Dust is blown off a sanding belt by a row of these, 50 mm apart along a steel pipe of 30 mm outside diameter. Each turns compressed air into a flat fan at least 50 mm wide where it meets the belt, 60 mm from the pipe's surface.

The pipe's ports are tapped Rp1/8 to ISO 7-1 and closed all round for 4.2 mm. Each fan's plane must be set to a chosen angle and stay there, so that neighbours don't collide. The row is fed into the machine through a slot, which leaves 21 mm above the pipe's surface and 18 mm of width.

The air is dry, at 5.5 to 7 bar. One outlet may use 5.4 m³/h of free air at 6 bar. A hand may push the tip sideways with 200 N. Blocked ones are unscrewed and cleaned. Make 6,600 a year, cheaply, without special machines.

At 6,600 a year this must come off the lathe in one chucking, so it is free-cutting brass, hexagon 13. The fan is then made by one pass of a 0.5 mm saw.

A 5 mm entry runs 16 mm deep and narrows to a blind 1.8 mm bore that ends at 20.1 mm. The slit is 2.5 mm deep in a 22.5 mm length, so its floor at 20.0 mm just opens the bore's tip. That gives about 1.1 mm², or 1.1 × 7 × 0.2 × 0.85 = 1.3 l/s, some 4.7 m³/h. The fan must spread by about 60° to be 50 mm wide at the belt; this is to be tested.

The R1/8 taper thread jams at any angle, which lets the fan be set. Screwed in 6 mm, the 12 mm shank holds the hexagon 6 mm clear of the pipe for a spanner, and the nose stands out 16.5 mm. 200 N there gives about 60 N/mm² at the thread's root.

CAD program (build123d, mm):

```python
"""Nozzle. Threaded end on z = 0, blowing toward +Z; the fan lies in XZ."""

from math import cos, radians, tan
from build123d import *

R18_D = 9.73
DRILL_ANGLE = 118
EDGE = 0.5
R18_TAPER, R18_GAUGE = 1 / 16, 4
NOZZLE_AF = 13
NOZZLE_SHANK, NOZZLE_HEX, NOZZLE_NOSE = 12, 7, 3.5
NOZZLE_L = NOZZLE_SHANK + NOZZLE_HEX + NOZZLE_NOSE
NOZZLE_NOSE_D, NOZZLE_EDGE = 11, 0.3
NOZZLE_THREAD, NOZZLE_LEAD = 7.5, 0.7  # the standard's useful 6.5, half a turn to aim the fan, and a steep run-out
ENTRY_D, ENTRY_DEPTH = 5, 16
JET_D, JET_DEPTH = 1.8, 20.1
SLIT_W, SLIT_DEPTH = 0.5, 2.5  # opens the jet bore's cone like a hole of 1.2


def point_length(d, angle=DRILL_ANGLE):
    """Height of a cone of diameter d, such as a drill's point."""
    return d / 2 / tan(radians(angle / 2))


def taper_d(z):
    """Major diameter of the R1/8 thread, z from its small end."""
    return R18_D + (z - R18_GAUGE) * R18_TAPER


def across_corners(af):
    return af / cos(radians(30))


def hex_chamfer(af):
    """Small diameter, large diameter and length of the 30 degree chamfer on a hexagon."""
    small, large = af - EDGE, across_corners(af) + EDGE
    return small, large, point_length(large - small, 120)


def turned(outline):
    """A solid of revolution about Z, from (diameter, z) corners."""
    with BuildPart() as body:
        with BuildSketch(Plane.XZ):
            Polygon(*[(d / 2, z) for d, z in outline], align=None)
        revolve(axis=Axis.Z)
    return body.part


def drilled(d, start, end):
    """A blind hole along Z, with the drill's point beyond its end."""
    tip = end + point_length(d) * (1 if end > start else -1)
    return turned([(0, start), (d, start), (d, end), (0, tip)])


def hexagon(af, start, end):
    """A hexagon along Z, chamfered at both ends, with two corners on X."""
    small, large, run = hex_chamfer(af)
    envelope = turned([(0, start), (small, start), (large, start + run), (large, end - run), (small, end), (0, end)])
    with BuildPart() as body:
        with BuildSketch(Plane.XY.offset(start)):
            RegularPolygon(across_corners(af) / 2, 6)
        extrude(amount=end - start)
        add(envelope, mode=Mode.INTERSECT)
    return body.part


def rim(piece, end):
    """The outer edge of a piece's lowest (0) or highest (-1) face."""
    return piece.faces().sort_by(Axis.Z)[end].outer_wire().edges()


tip, neck = taper_d(0), taper_d(NOZZLE_THREAD)
with BuildPart() as nozzle:
    add(hexagon(NOZZLE_AF, NOZZLE_SHANK, NOZZLE_SHANK + NOZZLE_HEX))
    add(turned([(0, 0), (tip, 0), (neck, NOZZLE_THREAD), (neck, NOZZLE_SHANK), (0, NOZZLE_SHANK)]))
    with BuildSketch(Plane.XY.offset(NOZZLE_L)):
        Circle(NOZZLE_NOSE_D / 2)
    extrude(amount=-NOZZLE_NOSE)
    chamfer(rim(nozzle, 0), NOZZLE_LEAD)
    chamfer(rim(nozzle, -1), NOZZLE_EDGE)
    add(drilled(ENTRY_D, 0, ENTRY_DEPTH), mode=Mode.SUBTRACT)
    add(drilled(JET_D, 0, JET_DEPTH), mode=Mode.SUBTRACT)
    with BuildSketch(Plane.XY.offset(NOZZLE_L)):
        Rectangle(NOZZLE_AF, SLIT_W)
    extrude(amount=-SLIT_DEPTH, mode=Mode.SUBTRACT)

result = nozzle.part
```
